Upright side plate for the rear part of a rail cart's box girder, two to a girder. Sizes are from the cart's middle (x, rearward) and the floor (z).

- Joins the front plate at x = −250, where the girder is 145 to 521 high; ends at an end beam at x = 1,800.
- Deck underside at z = 521. A folded bottom flange follows (−250, 145), (500, 145), (1,060, 315).
- Wheel axle at x = 1,310, z = 195. Its housing bears up on a 28 mm pad whose top is at z = 345.3, and back on a pad whose rear face is at x = 1,460.3, from z = 110 to 280.
- A 76 mm cable sleeve crosses at (480, 260), and four 50 mm battery vent tubes at z = 475, x = ±55 and ±165. All are welded in.
- The girder carries up to 109 kN at mid-span, on supports 2,400 mm apart.
- 200 a year.

Half the girder's bending moment comes to this plate: 109 × 2.4/4/2 = 33 kN m. I plasma-cut it from 19.05 mm S235, which welds readily and needs no tooling for an outline like this.

Between the axles it is 376 mm deep. The vents have to sit high, where the gas collects, and so they cut into the compressed edge. With one 52 mm hole taken out and no help counted from the flanges, the top edge sees about 114 MPa, against a yield of 225.

Toward the wheel the plate rises to z = 315, and over the housing to 345.3, where the upper pad fits beneath it. Behind the housing a heel 50 mm wide hangs down to z = 110 and backs the rear pad over its full height.

The tube holes are 2 mm over size, since plasma holes aren't exact, and are set 1 mm high so that each tube lies on the floor of its hole for welding.

The part in FreeCAD (millimetres):

```python
"""Vented web, drawn lying flat: x is the cart's x, y the height above the floor, z the plate's thickness."""

import FreeCAD as App
import Part
from FreeCAD import Vector

T_2 = 2.28
T_19 = 19.05
WELD_PLAY = 2  # of a plasma-cut hole round a tube or boss that is welded in
FLANGE_D = 390
AXLE_Z = FLANGE_D / 2
REAR_X = 1310
DECK_TOP = 540
DECK_T = T_19
UNDER = DECK_TOP - DECK_T
WEB_T = T_19
GIRDER_END = 1800
WEB_SEAM_X = -250
WEB_LOW, BELLY_Z, BELLY, BELLY_ENDS, BELLY_R = 315, 145, (-425, 500), (-595, 1060), 30
HEEL_Z = 110
HEEL_L = 50
HEEL_END = 1530
SLEEVE_X = 480
SLEEVE_Z = 260
SLEEVE_D = 76
VENT_X = (-165, -55, 55, 165)
VENT_Z = 475
VENT_D = 50
CORNER = 120
PAD_T = 28
SHIM_L, SHIM_T = 190, T_2  # between housing and pad; thinner or thicker ones set the wheel level and square to the track
PAD_BACK = CORNER + SHIM_T + PAD_T


def plate(points, thickness):
    """A plate through corners (x, y), or (x, y, radius) where the corner is rounded."""
    corners = [Vector(p[0], p[1], 0) for p in points]
    solid = Part.Face(Part.makePolygon(corners + corners[:1])).extrude(Vector(0, 0, thickness))
    for x, y, *radius in points:
        if radius:
            middle = Vector(x, y, thickness / 2)
            edges = [e for e in solid.Edges if e.CenterOfMass.distanceToPoint(middle) < 0.001]
            solid = solid.makeFillet(radius[0], edges)
    return solid


def make_rear_web():
    front, back = REAR_X - SHIM_L / 2, REAR_X + PAD_BACK
    web = plate([(WEB_SEAM_X, UNDER), (WEB_SEAM_X, BELLY_Z), (BELLY[1], BELLY_Z, BELLY_R), (BELLY_ENDS[1], WEB_LOW), (front - PAD_T, WEB_LOW),
                 (front, AXLE_Z + PAD_BACK), (back, AXLE_Z + PAD_BACK, 30), (back, HEEL_Z), (back + HEEL_L, HEEL_Z),
                 (HEEL_END, WEB_LOW, 30), (GIRDER_END, WEB_LOW), (GIRDER_END, UNDER)], WEB_T)
    # the sleeve lies on its floor
    return web.cut(Part.makeCylinder((SLEEVE_D + WELD_PLAY) / 2, WEB_T, Vector(SLEEVE_X, SLEEVE_Z + WELD_PLAY / 2, 0)))


web = make_rear_web()
for x in VENT_X:
    web = web.cut(Part.makeCylinder((VENT_D + WELD_PLAY) / 2, WEB_T, Vector(x, VENT_Z + WELD_PLAY / 2, 0)))

result = web
Part.show(result)
```
